The hydraulic pump set of an electric truck stands on four rubber mounts above a steel deck, and something must raise these mounts.
- The set weighs about 50 kg and rests on four supports.
- Each mount is 40 mm across and 30 mm high, with an M8 stud that sticks out 18 mm below.
- On the mounts lies a 10 mm plate. The pump hangs through it, with its body's end 110 mm and its port centres 93 mm below the plate's top.
- The port centres must stand at least 65 mm above the deck, so that a suction hose 40 mm across can be reached and clamped.
- The deck is 25 mm steel plate that can be welded.
- 800 a year, indoors.

With the mount and the plate, the pump's ports stand at the post's height + 30 + 10 − 93 mm. A height of 130 mm puts them 77 mm above the deck, which leaves 57 mm under the suction hose. The pump's body clears the deck by 60 mm.

Each post carries only some 125 N, so strength decides nothing. I take 40 mm round bar in S355 because it gives the mount's whole face a seat and welds to the deck with one fillet all round. The bar is sawn to length and needs no turning.

The top has an M8 thread, 22 mm deep, so the mount's 18 mm stud can't bottom before its face is tight.

The model, in CadQuery:

```python
"""Pump post."""

import cadquery as cq

PUMP_POST_D, PUMP_POST_H = 40, 130  # the height lifts the pump's ports above the deck

post = (
    cq.Workplane("XY")
    .circle(PUMP_POST_D / 2)
    .extrude(PUMP_POST_H)
    .cut(cq.Workplane("XY", origin=(0, 0, PUMP_POST_H)).circle(8 / 2).extrude(-22))
)

result = post
```
